This panel closes the rear of a control pedestal and comes off for wiring.

- Datum: the pedestal's front foot line and the floor. Two side plates stand 276 mm apart; their rear edges will follow this panel.
- Top: it ends under a desk panel whose underside is 1,253 mm up and whose rear edge is 400 mm back.
- Bottom: it ends above a floor plate, 10 mm thick and 385 mm deep.
- Two cross bars with M6 threads, 100 mm to each side of the middle, are 340 and 670 mm up. Their rear faces are 243 mm back.
- Inside, a signal tower's contacts hang 352 mm back, down to 1,208 mm. A terminal strip on the floor plate reaches 273 mm back and 52 mm up.
- A cable socket for a 22.3 mm hole goes near the floor. It reaches 47 mm inward and needs space for its leads.
- 20 a year.

Tower and socket need depth at top and bottom, while the bars sit far forward between them. So the panel has a waist: it slopes in from 399 mm at the top to 245 mm, runs upright past both bars, and slopes out again to 385 mm at the floor.

It is 2 mm DC01, laser-cut and bent three times. The upright part runs from 290 to 720 mm, so both bars meet a flat face, and four M6 screws through 6.6 mm holes hold the panel.

The socket's hole is 33 mm up in the short upright foot. The socket's inner end is then 338 mm back, with 65 mm for its leads before the terminal strip. At the tower's contacts the panel lies about 387 mm back, well clear.

It is 274 mm wide, 1 mm short of each side plate, and stops 1 mm above the floor plate and over 1 mm below the desk. Painted edges therefore don't rub when it comes off.

The model, in FreeCAD:

```python
"""Pedestal back."""

import math

import FreeCAD as App
import Part
from FreeCAD import Vector

COVER_T = 1.5
CAP_T = 2
BEND_R = {COVER_T: 6, CAP_T: 3}
CLEAR = {4: 4.5, 5: 5.5, 6: 6.6, 8: 9, 10: 11, 12: 13.5, 20: 22}
DESK_W, SOLE_T = 276, 10
PEDESTAL_BACK = [(399, 1251), (245, 720), (245, 290), (385, 60), (385, SOLE_T + 1)]
BAR_Z = (340, 670)
BAR_SCREWS = (-100, 100)
SOCKET_Z = 33
PANEL_HOLE = 22.3
AHEAD = (0, -1, 0)


def outline(points, ways, radii):
    """The edges of an open line through the points, with an arc at each inner corner."""
    edges = []
    start = points[0]
    for p, a, b, r in zip(points[1:-1], ways, ways[1:], radii):
        half = a.getAngle(b) / 2
        reach = r * math.tan(half)
        middle = p + (b - a).normalize() * (r / math.cos(half) - r)
        first, last = p - a * reach, p + b * reach
        edges.append(Part.LineSegment(start, first).toShape())
        edges.append(Part.Arc(first, middle, last).toShape())
        start = last
    edges.append(Part.LineSegment(start, points[-1]).toShape())
    return edges


def folded(points, t):
    """A sheet that lies to the right of a line of (y, z) points, bent at each corner."""
    line = [Vector(0, y, z) for y, z in points]
    ways = [(b - a).normalize() for a, b in zip(line, line[1:])]
    rights = [Vector(0, w.z, -w.y) for w in ways]
    other = [p + (a + b) * (t / (1 + a.dot(b))) for p, a, b in zip(line, rights[:1] + rights, rights + rights[-1:])]
    inner, outer = BEND_R[t], BEND_R[t] + t
    to_right = [a.cross(b).x < 0 for a, b in zip(ways, ways[1:])]
    edges = outline(line, ways, [outer if right else inner for right in to_right])
    edges += outline(other, ways, [inner if right else outer for right in to_right])
    edges += [Part.LineSegment(line[k], other[k]).toShape() for k in (0, -1)]
    return Part.Face(Part.Wire(Part.sortEdges(edges)[0]))


def holes(points, into, d, depth):
    return [Part.makeCylinder(d / 2, depth, Vector(*p), Vector(*into)) for p in points]


width = DESK_W - 2
sheet = folded(PEDESTAL_BACK, CAP_T)
sheet.translate(Vector(-width / 2, 0, 0))
p = sheet.extrude(Vector(width, 0, 0))
cuts = holes([(x, PEDESTAL_BACK[1][0], z) for x in BAR_SCREWS for z in BAR_Z], AHEAD, CLEAR[6], CAP_T)
cuts += holes([(0, PEDESTAL_BACK[-1][0], SOCKET_Z)], AHEAD, PANEL_HOLE, CAP_T)

result = p.cut(cuts)
Part.show(result)
```
